- Side wall of a picking hand: carries one bearing of a rolling cradle and limits roll and wrist travel.
- Datum: wrist axis height z = 0 and the hand's middle y = 0; the drive lies toward +y.
- It stands against the side of a wrist plate 6 mm thick at y = 30–36, with M3 threads at y = 33, z = −14 and +7. Room outward from there: 10 mm.
- Bearing: 5 × 11 × 5 mm, at y = 0, z = 13, flush with the inner face.
- The cradle, 8 mm thick and centred on that bearing, must stop at 16° each way; peak torque 1.2 N m.
- At the wrist's limit a 9 mm pin at y = 37–43, centred 3.6 mm outward, rises against the cheek. Its top is then at z = −0.5. Force: 219 N.
- A shell's inner wall lies at y = −32, with an M2.5 screw at z = 0, 3 mm outward.
- Humid air; 5 yearly.

The bearing, both stops and the shell's screw must keep their places relative to each other, so one plate carries them all. It is milled from 6061-T6, 6 mm thick.

The bearing's seat is 11.04 mm in diameter and 5 mm deep, which leaves play for retaining compound. A 9.5 mm hole continues through, so a 1 mm lip backs the outer ring.

Two 3 mm holes at y = ±12.9, z = 3.6 take pressed pins. The cradle's underside meets one at each end of its 16°, about 15 mm from the axis, with 1.2 / 0.015 = 80 N.

For the wrist's limit a toe reaches out to y = 42, its underside at z = −0.5. A relief below it takes the cutter's corner radii back behind y = 36, so the pin meets a flat face.

The rear edge is tapped M2.5 for the shell.

CAD program (CadQuery, mm):

```python
"""Idler cheek. x starts at the hand's middle: the inner face, against the wrist plate, lies at x = -28, and outward is -x."""

import math
import cadquery as cq

SIDES = (-1, 1)
CLEAR = {1.6: 1.8, 2: 2.4, 2.5: 2.9, 3: 3.4, 4: 4.5, 5: 5.5, 6: 6.6, 8: 9}
LEAD_IN = 0.3
GLUE = 0.04
WALL = 2  # printed covers
WRIST_RANGE = (-114, 48)
ROLL_RANGE = (-16, 16)
STOP_PIN_D = 9
WRIST_STOP_R = 32
FORE_ANGLE = -33
HAND_W = 68
TOE = 6
ROLL_STOP = (3, 12)
ROLL_STOP_ARM = 15
WRIST_PLATE_Y, WRIST_PLATE_H, CHEEK_X, CHEEK_BOLTS, SHELL_BOLT_H = (30, 36), (-21, 14), (28, 34), (-14, 7), 0
ROLL_H = 13
ROLL_BEARING = (5, 11, 5)
CRADLE = (52, 56, 8)


def roll_stop(s, end):
    x, y, a = s * ROLL_STOP_ARM, -(CRADLE[2] + ROLL_STOP[0]) / 2, math.radians(end)
    return x * math.cos(a) - y * math.sin(a), x * math.sin(a) + y * math.cos(a) + ROLL_H


CHEEK_BOLT_Y = sum(WRIST_PLATE_Y) / 2
TOE_H = STOP_PIN_D / 2 - WRIST_STOP_R * math.cos(math.radians(FORE_ANGLE - WRIST_RANGE[1]))
ROLL_STOPS = [roll_stop(s, end) for s, end in zip(SIDES[::-1], ROLL_RANGE)]
side = -1

inner, outer, t, (low, top), back = side * CHEEK_X[0], side * CHEEK_X[1], CHEEK_X[1] - CHEEK_X[0], WRIST_PLATE_H, WALL - HAND_W / 2
front = WRIST_PLATE_Y[1]
middle = (inner + outer) / 2

# corners (y, z), or (y, z, radius) where they are rounded
corners = [(front, low), (front, TOE_H - 6.6), (front - 3.3, TOE_H - 6.6, 3.2), (front - 3.3, TOE_H, 3.2), (front + TOE, TOE_H), (front + TOE, top, 2), (13, top, 5), (6, ROLL_H + 8.5, 4), (-7, ROLL_H + 8.5, 4),
           (back, 7), (back, low, 3)]
cheek = cq.Workplane("YZ", origin=(inner, 0, 0)).polyline([p[:2] for p in corners]).close().extrude(-t)
for y, z, r in [p for p in corners if len(p) == 3]:
    cheek = cheek.edges("|X").edges(cq.selectors.NearestToPointSelector((middle, y, z))).fillet(r)

# bearing bore with a lead-in
cheek = (
    cheek.pushPoints([(0, ROLL_H)])
    .cboreHole(9.5, ROLL_BEARING[1] + GLUE, ROLL_BEARING[2])
    .faces(">X")
    .edges(cq.selectors.RadiusNthSelector(-1))
    .chamfer(LEAD_IN)
)

cheek = cheek.pushPoints([(CHEEK_BOLT_Y, z) for z in CHEEK_BOLTS]).hole(CLEAR[3])
cheek = cheek.pushPoints(ROLL_STOPS).hole(ROLL_STOP[0])
cheek = cheek.cut(cq.Workplane("XZ", origin=(middle, back, SHELL_BOLT_H)).circle(2.5 / 2).extrude(-8))

result = cheek
```
